We build 60 drones a year, and each wing ends in a rib that closes the tip and helps hold an upright fin. Its outer face is 1,655 mm from the centre plane. The aerofoil there runs from 3,639 to 4,020 mm aft of the nose tip, and the skins leave up to 32 mm of height inside.

The fin's spar is cut from 10 mm plate as rolled, and has a tongue of 10 by 20 mm section that passes through at 3,790 mm on the chord plane, its long side leaning 40° aft from upright. A side load of 1.5 kN acts on the fin 150 mm above the chord plane, and the tongue's next main support is 249 mm further inboard. A loose 5 mm hinge rod ends at 3,930 mm, just short of 1,643 mm from the centre plane, and must not work its way outboard.

The fin's 1.5 kN at 150 mm is 225 N·m. Over 249 mm between supports that puts 0.9 kN up or down on this rib. 12 mm 6061 plate carries it easily and gives the skins a wide glue face. I cut it by laser, pocket it to a 1.5 mm web and anodise it, unsealed so that the epoxy grips.

The tongue's slot is 11 by 21 mm, leaned 40°, leaving 0.5 mm a side, which is filled with thickened epoxy. With only 0.1 mm a side the tongue might not go in: plate as rolled can be some 0.3 mm over its 10 mm, and a laser strays by a tenth or two in 12 mm plate. Leaned like that the slot takes about 23 mm of the 31 mm height there, so some 4 mm remains above and below. I therefore leave the rib at full thickness for 36 mm around it. The tongue must also enter its supports further inboard, so I ask their designers for the same 0.5 mm a side.

One part serves both wings, so on the right wing the pockets open inboard, towards the hinge rod, and must not let the rod slide into one. The last pocket ends at about 3,919 mm, where the rib gets too low for the cutter, so at 3,930 mm the rib has its full thickness and its face stops the rod. The 12 mm wide strip that I reserve there only makes sure of it. The tail is cut off where the rib would be under 6 mm high, leaving it about 330 mm long.

The model, in OpenSCAD:

```openscad
// Tip rib, drawn lying flat: x runs aft from the nose tip and y up from the chord plane. z = 0 is the middle of its thickness, 1,649 mm from the centre plane, and z points inboard on the right wing.

$fn = 96;
eps = 0.01;

TRAILING_EDGE = 4020;
ROOT_Y = 500;
WING_WALL = 1.2;
FIN_WALL = 0.8;
BOND = 0.1;
FRAME_T = 12;
// what the pockets leave
WEB = 1.5;
FLANGE = 2;
POCKET_R = 7;
TIP_Y = 1655;
ROOT_LEAD = 3100;
SWEEP = 25;
ROOT_FOIL = [0.085, 0.11, 0.1];
TIP_FOIL = [0.125, 0.11, 0.1];
BLUNT = FIN_WALL + BOND;
HINGE_X = 3810;
HINGE_SWEEP = 6;
FIN_SPAR_X = 3790;
FIN_SPAR_SWEEP = 40;
FIN_SPAR_T = 10;
FIN_TONGUE = 20;
TONGUE_ROOM = 1;  // the slot is this much larger than the tongue, which is plate as rolled, and filled with epoxy
HINGE_ROD = 1148;  // shut in between the body's rib and the tip rib

TIP_LEAD = ROOT_LEAD + (TIP_Y - ROOT_Y) * tan(SWEEP);

// lands that keep the plate's thickness: [x, width]
FIN_SEAT = [FIN_SPAR_X, 36];
rod_stop = [HINGE_X + HINGE_ROD * sin(HINGE_SWEEP), FRAME_T];

function steps(start, end, count) =
    [for (k = [0 : count]) start + (end - start) * k / count];

// x and half thickness of a symmetric section; a is the root of the share of the chord.
function aerofoil(lead, trail, shape, a) =
    let (u = a * a, chord = trail - lead)
    [lead + chord * u,
     chord * a * (1 - u) * (shape[0] * pow(1 - u, 2) + 2 * shape[1] * u * (1 - u) + shape[2] * u * u) + BLUNT * u];

function wing_point(y, a) =
    let (root = aerofoil(ROOT_LEAD, TRAILING_EDGE, ROOT_FOIL, a),
         tip = aerofoil(TIP_LEAD, TRAILING_EDGE, TIP_FOIL, a),
         p = root + (tip - root) * (y - ROOT_Y) / (TIP_Y - ROOT_Y))
    [p[0], y, p[1]];

function normal(y, a) =
    let (p = wing_point(y, a),
         n = cross((wing_point(y, a + 1e-6) - p) * 1e6, (wing_point(y + 1e-4, a) - p) * 1e4))
    n / norm(n);

// The point of station y that lies so deep under the wing's upper surface.
function under(y, a, depth, t, tries = 3) =
    let (p = wing_point(t, a) - depth * normal(t, a))
    tries == 0 ? p : under(y, a, depth, t + y - p[1], tries - 1);

function height(y, x, depth, low = 0, high = 1, tries = 22) =
    let (a = (low + high) / 2, p = under(y, a, depth, y))
    tries == 0 ? p[2]
    : p[0] < x ? height(y, x, depth, a, high, tries - 1)
    : height(y, x, depth, low, a, tries - 1);

// The rib's upper edge, as far as it is high enough to cut.
heights = [for (a = steps(0.14, 0.94, 80))
    let (x = TIP_LEAD + (TRAILING_EDGE - TIP_LEAD) * a * a)
    [x, height(TIP_Y, x, WING_WALL + BOND)]];

// Length of the upper edge up to each of its points.
function lengths(points, n = 0, sum = 0) =
    n == len(points) - 1 ? [sum]
    : concat([sum], lengths(points, n + 1, sum + norm(points[n + 1] - points[n])));

run = lengths(heights);
run_x = [for (n = [0 : len(run) - 1]) [run[n], heights[n][0]]];
run_y = [for (n = [0 : len(run) - 1]) [run[n], heights[n][1]]];

function edge_at(share) =
    let (s = share * run[len(run) - 1])
    [lookup(s, run_x), lookup(s, run_y)];

function det(u, v) = u[0] * v[1] - u[1] * v[0];

function centre(a, b, c) =
    let (u = b - a, v = c - a, uu = u * u, vv = v * v)
    a + [v[1] * uu - u[1] * vv, u[0] * vv - v[0] * uu] / (2 * det(u, v));

function off_line(p, a, b) = abs(det(b - a, p - a)) / norm(b - a);

function arc_points(c, r, from, to) =
    let (start = atan2(from[1] - c[1], from[0] - c[0]),
         end = atan2(to[1] - c[1], to[0] - c[0]))
    [for (angle = steps(start, end, 24)) c + r * [cos(angle), sin(angle)]];

// Lines and arcs that follow the upper edge within two tenths.
function arcs(first = 0, last = 1) =
    let (points = [for (share = steps(first, last, 6)) edge_at(share)],
         straight = off_line(points[3], points[0], points[6]) < 0.2,
         c = centre(points[0], points[3], points[6]),
         r = norm(points[0] - c),
         miss = max([for (p = points)
             straight ? off_line(p, points[0], points[6]) : abs(norm(p - c) - r)]),
         middle = (first + last) / 2)
    miss < 0.2
        ? (straight ? [points[0], points[6]] : arc_points(c, r, points[0], points[6]))
        : concat(arcs(first, middle), arcs(middle, last));

// The outline of a symmetric rib from the points along its upper edge.
module rib_outline(upper) {
    polygon(concat(upper, [for (n = [len(upper) - 1 : -1 : 0]) [upper[n][0], -upper[n][1]]]));
}

// The slot for the fin spar's tongue.
module slot() {
    translate([FIN_SPAR_X, 0])
        rotate(-FIN_SPAR_SWEEP)
            square([FIN_SPAR_T + TONGUE_ROOM, FIN_TONGUE + TONGUE_ROOM], center = true);
}

// All that a cutter clears inside the rim, leaving a flange along each edge, and the lands.
module pocket_plan(lands) {
    offset(r = POCKET_R)
        difference() {
            offset(r = -(FLANGE + POCKET_R))
                rib_outline(arcs());
            for (land = lands)
                translate([land[0], 0])
                    square([land[1] + 2 * POCKET_R, 1000], center = true);
        }
}

// A plate that is milled from one side down to a web.
difference() {
    linear_extrude(height = FRAME_T, center = true)
        difference() {
            rib_outline(heights);
            slot();
        }
    translate([0, 0, WEB - FRAME_T / 2])
        linear_extrude(height = FRAME_T - WEB + eps)
            pocket_plan([FIN_SEAT, rod_stop]);
}
```
